An air piston's end position is set by this hollow screw, which also houses the shock absorber that slows it. Measured inward from the cylinder cap's outer face: M14 × 1 thread to 6.9 mm, a 14.3 mm relief to 10.4 mm, then a 9.1 mm bore with an O-ring for a 9 mm rod at 11.3 to 13.3 mm. The piston must stop at 24.1 mm in one bore and 25.3 mm in the other, adjustable 2.4 mm inward and 0.7 mm outward. A 4 mm lock nut outside pulls with about 4 kN. The absorber has an M10 × 1 body and seals on its front face with a 5.5 × 1 O-ring. Its 5 mm striker reaches 25.2 mm beyond that face and may be pushed in 4.7 mm before the piston is stopped. Stop load 425 N, air at 10 bar; 400 needed a year.

Everything here is round and threaded, so it is turned from free-cutting steel and zinc plated. The absorber fixes one length: its front face must sit 25.2 − 4.7 = 20.5 mm behind the nose's end. With 12 mm for the absorber's seat, the sleeve is 32.5 mm long.

The M14 thread covers the outer 14 mm. With the sleeve wound fully out, at least four turns stay in the cap; wound fully in, it still leaves room for the lock nut.

Inside, M10 × 1 runs 10.5 mm deep, and the face at 12 mm has a recess 7.6 mm across and 0.78 mm deep that squeezes the O-ring. The nut's pull acts on the section between the two threads, about 50 mm²: 4 kN gives 80 MPa.

The 9 mm nose runs through the cap's O-ring. Its 5.5 mm bore guides nothing and clears the striker by 0.25 mm all round.

The part in FreeCAD (millimetres):

```python
"""Stop sleeve. From its outer end at z = 0 to the nose that stops the piston."""

import FreeCAD as App
import Part
from FreeCAD import Vector

PITCH = {2.5: 0.45, 3: 0.5, 4: 0.7, 5: 0.8, 10: 1, 14: 1}
EDGE = 0.4  # taper at the nose's end, on the radius
FACE_SEAT = 0.78
SLEEVE_D, SLEEVE_L, SLEEVE_THREAD, NOSE_D = 14, 32.5, 14, 9
ABSORBER_D, ABSORBER_SEAT, ABSORBER_TAP = 10, 12, 10.5
ABSORBER_RING_SEAT_D = 7.6
STRIKER_BORE = 5.5


def core(size):
    return round(size - PITCH[size], 2)


def half_section(points):
    """The (radius, z) outline of a round piece, for revolving about Z."""
    corners = [Vector(x, 0, z) for x, z in points]
    return Part.Face(Part.makePolygon(corners + corners[:1]))


r, nose, start = SLEEVE_D / 2, NOSE_D / 2, 0.7 * PITCH[SLEEVE_D]
outside = [(r - start, 0), (r, start), (r, SLEEVE_THREAD - start), (r - start, SLEEVE_THREAD), (nose, SLEEVE_THREAD),
           (nose, SLEEVE_L - 1), (nose - EDGE, SLEEVE_L)]

# stepped bore, from the nose back to the outer end
bore = []
bottom = SLEEVE_L
for d, top in [(STRIKER_BORE, ABSORBER_SEAT + FACE_SEAT), (ABSORBER_RING_SEAT_D, ABSORBER_SEAT),
               (core(ABSORBER_D), ABSORBER_TAP), (ABSORBER_D, 0)]:
    bore += [(d / 2, bottom), (d / 2, top)]
    bottom = top

sleeve = half_section(outside + bore).revolve(Vector(0, 0, 0), Vector(0, 0, 1), 360)

result = sleeve
Part.show(result)
```
